The handhold of a vacuum lifting cup is also the barrel of its pump. From the closed end as datum, a flat steel upright shuts the barrel airtight at 0, but for a 7 × 3 mm slot inside the bore that leads to the valve, and a second upright has its inner face at 102 mm and a 31.2 mm hole. A pump cartridge slides in from the open end and its 31 mm collar rests on the rim at 110 mm. The cartridge has a 27.9 mm seat 12 mm long, and a rubber lip made for a 28 mm bore that works between 10 and 41 mm. Two sprung catches stand 0.45 mm beyond the bore, 39 to 41.3 mm in from the rim; they must hold in use and let go at a hand's pull. Gloved hands want 28 to 36 mm of thickness. The load is 1,104 N across the grip. It gets wet; 20,000 a year.

Drawn S235 tube, 32 mm outside, suits the hand and welds to both uprights. With a 28 mm bore the wall is 2 mm. Taken as a simple beam with the load in the middle, it sees about 21 MPa there and 19 MPa at the thinner catch groove.

A 31 mm neck passes through the second upright, and its shoulder at 102 mm sets the distance between the two.

Welding pulls a tube out of round, which would pinch the cartridge. So the bore is finished afterwards, by boring and honing to 28 H8. The end is closed by then, so the first 5 mm are relieved to 28.6 mm for the tools to run out. The rubber lip never gets that far.

The catch groove is 0.6 mm deep and 4 mm wide, with sloped sides. The catches can ride out at a pull, and the lip passes without being cut. A 20° lead-in at the rim closes the lip on entry.

Phosphate holds grease in the bore, and powder coat protects the outside.

CAD program (FreeCAD, mm):

```python
"""Tube."""

from math import radians, tan
import FreeCAD as App
import Part
from FreeCAD import Vector

TUBE_D, TUBE_L, NECK_D, NECK_L = 32, 110, 31, 8
BORE = 28
LEAD_IN = 1.2
LEAD_ANGLE = 20
WELD_RELIEF, WELD_RELIEF_L = 0.3, 5  # the bore is wider at the closed end, where boring head and hone run out; the U-cup's lip stays clear of this
CATCH_IN = 39
CATCH_RAMP = 25
CATCH_BACK = 40
DETENT_DEPTH, DETENT_W, CATCH_PLAY = 0.6, 4, 0.1  # the catches' groove in the tube has their slopes, which the U-cup rides over
DETENT_Z = TUBE_L - CATCH_IN + CATCH_PLAY
DETENT = [(BORE / 2, DETENT_Z - DETENT_W), (BORE / 2 + DETENT_DEPTH, DETENT_Z - DETENT_W + DETENT_DEPTH / tan(radians(CATCH_RAMP))),
        (BORE / 2 + DETENT_DEPTH, DETENT_Z - DETENT_DEPTH / tan(radians(CATCH_BACK))), (BORE / 2, DETENT_Z)]

relief, slope = BORE / 2 + WELD_RELIEF, tan(radians(LEAD_ANGLE))
profile = [(relief, 0), (TUBE_D / 2, 0), (TUBE_D / 2, TUBE_L - NECK_L), (NECK_D / 2, TUBE_L - NECK_L), (NECK_D / 2, TUBE_L),
           (BORE / 2 + LEAD_IN * slope, TUBE_L), (BORE / 2, TUBE_L - LEAD_IN),
           *reversed(DETENT),
           (BORE / 2, WELD_RELIEF_L + WELD_RELIEF / slope), (relief, WELD_RELIEF_L)]
points = [Vector(r, 0, z) for r, z in profile]
tube = Part.Face(Part.makePolygon(points + points[:1])).revolve(Vector(0, 0, 0), Vector(0, 0, 1), 360)

result = tube
Part.show(result)
```
